Noise must not leak between a shielded metal shell and the panel cut-out that its mouth passes through, so this part bridges the gap electrically over the top and both sides. The shell is 14.5 mm wide and 9.45 mm high; the cut-out is 15.25 mm wide, centred on it, with its top edge 9.75 mm above the shell's underside. The shell offers plain faces for 7.5 mm behind the mouth, with 0.55 mm dimples, 0.04 mm deep, in a row 0.65 mm behind it: six across the top at 2.35 mm pitch, and four up each side from 1.1 mm at 2.25 mm pitch. The panel slides on from the front, and 1,000,000 parts are needed a year.

The gap is only 0.375 mm at the sides and 0.30 mm on top, so the contacts must be thin and soft. I use 0.05 mm spring-temper phosphor bronze foil, nickel plated, made in a progressive die.

Six arched fingers cross the top and four cross each side, most of them 1.8 mm wide. Free, they stand 0.64 mm off the shell, so the cut-out presses them down by 0.27 mm at the sides and 0.34 mm on top.

A 1.15 mm front band wraps both corners. Its dimples nest in the shell's and take 14 laser spots. The slits have round ends and stop short of the rear edge, which leaves a narrow band that ties each set of fingers together. That band isn't fixed: an arch grows longer as it flattens, so its rear must slide. The part is 6.75 mm long, which leaves 0.75 mm for this.

The part in FreeCAD (millimetres):

```python
"""Collar spring. Fingers over the roof and both walls; the dimples of the front band nest in the body's and are welded."""

import FreeCAD as App
import Part
from FreeCAD import Vector
from math import cos, radians, tan

T = 0.25
PORT_W = 14
PORT_H = 8.95
SIDE, HEIGHT = PORT_W / 2 + T, PORT_H + 2 * T
FOIL, FOIL_R, SPRING_L, BAND = 0.05, 0.3, 6.75, 1.15
ARCH_FROM, ARCH_TO, ARCH_ANGLE, ARCH_R = -1.3, -6.45, 22, 5.7
ARCH_X = (ARCH_FROM + ARCH_TO) / 2
ARCH = [(-SPRING_L, 0), (ARCH_TO, 0), (ARCH_X, (ARCH_X - ARCH_TO) * tan(radians(ARCH_ANGLE))), (ARCH_FROM, 0), (0, 0)]
SPAN, SIDE_SPAN, FINGER_PITCH, SLIT, SLIT_L = 6.85, (0.1, 8.6), 2.35, 0.55, 4.8
TOP_SLITS = [i * FINGER_PITCH for i in range(-2, 3)]
SIDE_SLITS = [1.85 + i * FINGER_PITCH for i in range(3)]
WELD_X, WELD_D, WELD_H = -0.65, 0.55, 0.04
TOP_WELD_YS = [(i - 2.5) * FINGER_PITCH for i in range(6)]
SIDE_WELD_ZS = [1.1 + i * 2.25 for i in range(4)]


def on_wall(s, x, z):
    """A place on the outside of the near (s = -1) or far (s = 1) wall."""
    return App.Placement(Vector(x, s * SIDE, z), App.Rotation(Vector(1, 0, 0), -90 * s))


COLLAR_WELDS = [
    *[App.Placement(Vector(WELD_X, y, HEIGHT), App.Rotation()) for y in TOP_WELD_YS],
    *[on_wall(s, WELD_X, z) for s in (-1, 1) for z in SIDE_WELD_ZS],
]


def strip(middle, normal, thickness, radii):
    """Section of a bent strip, from the corners of its middle line and its inside radii, taken in turn."""
    half = thickness / 2
    bends = [radii[i % len(radii)] + half for i in range(len(middle) - 2)]
    first = (middle[1] - middle[0]).normalize()
    pen = middle[0] + normal.cross(first) * half
    edges = []
    # up the left side of the middle line, then back along the other
    for line, rs in ((middle, bends), (middle[::-1], bends[::-1])):
        ways = [(b - a).normalize() for a, b in zip(line, line[1:])]
        sides = [normal.cross(way) * half for way in ways]
        for i, r in enumerate(rs):
            corner = line[i + 1]
            angle = ways[i].getAngle(ways[i + 1])
            reach = r * tan(angle / 2)
            start = corner - ways[i] * reach + sides[i]
            end = corner + ways[i + 1] * reach + sides[i + 1]
            inward = (ways[i + 1] - ways[i]).normalize()
            center = corner + inward * (r / cos(angle / 2))
            top = center - inward * (start - center).Length
            edges += [Part.makeLine(pen, start), Part.Arc(start, top, end).toShape()]
            pen = end
        for tip in (line[-1] + sides[-1], line[-1] - sides[-1]):
            edges.append(Part.makeLine(pen, tip))
            pen = tip
    return Part.Face(Part.Wire(edges))


def dimple(body, places, diameter, depth, thickness):
    """Sinks a round dimple at each place on the back of the sheet, with walls at 45 degrees."""

    def bumps(offset):
        return [
            Part.makeCone(
                diameter / 2 + depth, diameter / 2, depth,
                place.multVec(Vector(0, 0, offset)), place.Rotation.multVec(Vector(0, 0, -1)),
            )
            for place in places
        ]

    return body.fuse(bumps(0)).cut(bumps(thickness))


def slot(x, y, length, width):
    """A round-ended cutter along X, standing on the XY plane."""
    straight, r = (length - width) / 2, width / 2
    a, b = Vector(x - straight, y - r, 0), Vector(x + straight, y - r, 0)
    c, d = Vector(x + straight, y + r, 0), Vector(x - straight, y + r, 0)
    outline = Part.Wire([
        Part.makeLine(a, b),
        Part.Arc(b, Vector(x + length / 2, y, 0), c).toShape(),
        Part.makeLine(c, d),
        Part.Arc(d, Vector(x - length / 2, y, 0), a).toShape(),
    ])
    return Part.Face(outline).extrude(Vector(0, 0, 1))


def fingers(face, span, slits, profile=ARCH, crown=ARCH_R):
    """An arch of foil on a face of the body, slit into fingers that a rear band ties together."""
    middle = [Vector(x, min(span), z + FOIL / 2) for x, z in profile]
    section = strip(middle, Vector(0, 1, 0), FOIL, (FOIL_R, crown))
    arch = section.extrude(Vector(0, max(span) - min(span), 0))
    arch = arch.cut([slot(ARCH_X, slit, SLIT_L, SLIT) for slit in slits])
    arch.Placement = face
    return arch


formed = True

y, z = SIDE + FOIL / 2, HEIGHT + FOIL / 2
spring = strip(
    [Vector(0, -y, SIDE_SPAN[0]), Vector(0, -y, z), Vector(0, y, z), Vector(0, y, SIDE_SPAN[0])],
    Vector(1, 0, 0), FOIL, (FOIL_R,),
).extrude(Vector(-BAND, 0, 0))
spring = spring.fuse(fingers(App.Placement(Vector(0, 0, HEIGHT), App.Rotation()), (-SPAN, SPAN), TOP_SLITS))
for s in (-1, 1):
    spring = spring.fuse(fingers(on_wall(s, 0, 0), [-s * v for v in SIDE_SPAN], [-s * v for v in SIDE_SLITS]))
spring = spring.removeSplitter()
if formed:
    spring = dimple(spring, COLLAR_WELDS, WELD_D, WELD_H, FOIL)

result = spring
Part.show(result)
```
